We need the housing over a regulator's range spring, 1,200 a year, outside the gas. Zero is the top of the 0.15 mm diaphragm.

The diaphragm is 56 mm across and moves inside 50 mm; its wave rises 1.2 mm. It lies in a 56.1 mm recess in the regulator's body, whose wall rises to 1.85 mm; the housing's foot enters this recess too. The housing seals the diaphragm's rim metal to metal. A ring with a 56.4 mm bore and a 37.4 mm hole presses down on the housing at 7.35 mm with 12 kN. On the diaphragm sits a 36 mm plate, 4 mm thick, which may rise 0.5 mm and no more. Above it are a 29 mm spring and button.

An M10×1 screw loads the spring with up to 1,070 N. Its 13 mm collar tops out at 55 mm and must be stopped 1.5 mm higher. The knob's insert starts at 73.85 mm and must be stopped after 8 mm. The knob's skirt, 38.9 mm at its narrowest, passes over the top. Air must reach the spring.

Three stops and a seal fix most heights here. The rim is sealed by a land only 0.4 mm wide at about 51 mm diameter. Its 64 mm² turns 12 kN into 190 MPa, enough to bed metal on metal.

Inside, a 50 mm recess 2 mm deep clears the wave. A 36.2 mm pocket ends at 4.5 mm, where its roof stops the plate. The 31 mm spring room ends at 56.5 mm and stops the collar. The tower ends at 65.85 mm, where the insert lands.

The tower is 37 mm across, which leaves 0.9 mm inside the skirt. Its 3 mm wall has less than 4 MPa from the spring on average, even across the side hole. At the hole's edge it is three to four times as much, up to about 15 MPa, still far below 303's yield of some 240 MPa. The screw gets 9.35 mm of thread. A 9.5 mm side hole vents the spring room.

No gas touches it, so free-cutting 303 will do, turned from both ends and passivated.

The model, in FreeCAD:

```python
"""Bonnet."""

import FreeCAD as App
import Part
from FreeCAD import Vector

EDGE = 0.3  # broken edges
DIAPHRAGM_Z = 25
CHAMBER = 50
DIAPHRAGM = 56
DIAPHRAGM_THICK = 0.15
WAVE_ROOM = 2
LAND, LAND_HIGH = 51.4, 0.3  # the bonnet's narrow land, which seals the rim metal to metal
PLATE = 36
PLATE_THICK = 4
PLATE_RISE = 0.5
BUTTON_THICK = 3.5
DIMPLE_DEEP = 5
RING_TOP = 36.5
RING_LIP = 4
TOWER, VENT, VENT_Z = 37, 9.5, 48.5
TOWER_BORE, TOWER_TOP = 31, 91
SCREW = 10
COLLAR_THICK = 2.5
BACK_OFF = 1.5  # the screw backs off so far from the spring, so that the longest spring still lets the poppet shut
RANGE_SPRING = dict(wire=5, outer=29, active_coils=3.5, free_length=44.6, fitted_length=44.5)  # 132 N/mm
BONNET_Z = DIAPHRAGM_Z + DIAPHRAGM_THICK
SPRING_Z = BONNET_Z + PLATE_THICK
BUTTON_Z = SPRING_Z + RANGE_SPRING["fitted_length"]
SCREW_Z = BUTTON_Z + BUTTON_THICK - DIMPLE_DEEP
SCREW_TIP = DIMPLE_DEEP + 0.5
ROOF_Z = SCREW_Z + SCREW_TIP + COLLAR_THICK + BACK_OFF


def rod(d, z0, z1):
    return Part.makeCylinder(d / 2, z1 - z0, Vector(0, 0, z0))


def rounds(piece, *circles):
    """The round edges on the axis that are given as (diameter, height)."""
    edges = [e for e in piece.Edges if isinstance(e.Curve, Part.Circle)]
    return [
        e
        for e in edges
        if any(
            abs(2 * e.Curve.Radius - d) < 1e-3 and (e.Curve.Center - Vector(0, 0, z)).Length < 1e-3
            for d, z in circles
        )
    ]


def bevel(piece, size, *circles):
    return piece.makeChamfer(size, rounds(piece, *circles))


flange, top = RING_TOP - RING_LIP - BONNET_Z, TOWER_TOP - BONNET_Z
bonnet = rod(LAND, 0, LAND_HIGH)
bonnet = bonnet.fuse(rod(DIAPHRAGM, LAND_HIGH, flange))
bonnet = bonnet.fuse(rod(TOWER, flange, top)).removeSplitter()
bonnet = bonnet.cut(rod(CHAMBER, 0, WAVE_ROOM))
bonnet = bonnet.cut(rod(PLATE + 0.2, 0, PLATE_THICK + PLATE_RISE))  # its roof stops the plate
bonnet = bonnet.cut(rod(TOWER_BORE, 0, ROOF_Z - BONNET_Z))
bonnet = bonnet.cut(rod(SCREW, 0, top))
bonnet = bevel(bonnet, EDGE, (DIAPHRAGM, LAND_HIGH), (DIAPHRAGM, flange), (CHAMBER, 0))
bonnet = bevel(bonnet, 1, (TOWER, top))
bonnet = bonnet.cut(Part.makeCylinder(VENT / 2, TOWER, Vector(0, 0, VENT_Z - BONNET_Z), Vector(0, 1, 0)))

result = bonnet
Part.show(result)
```
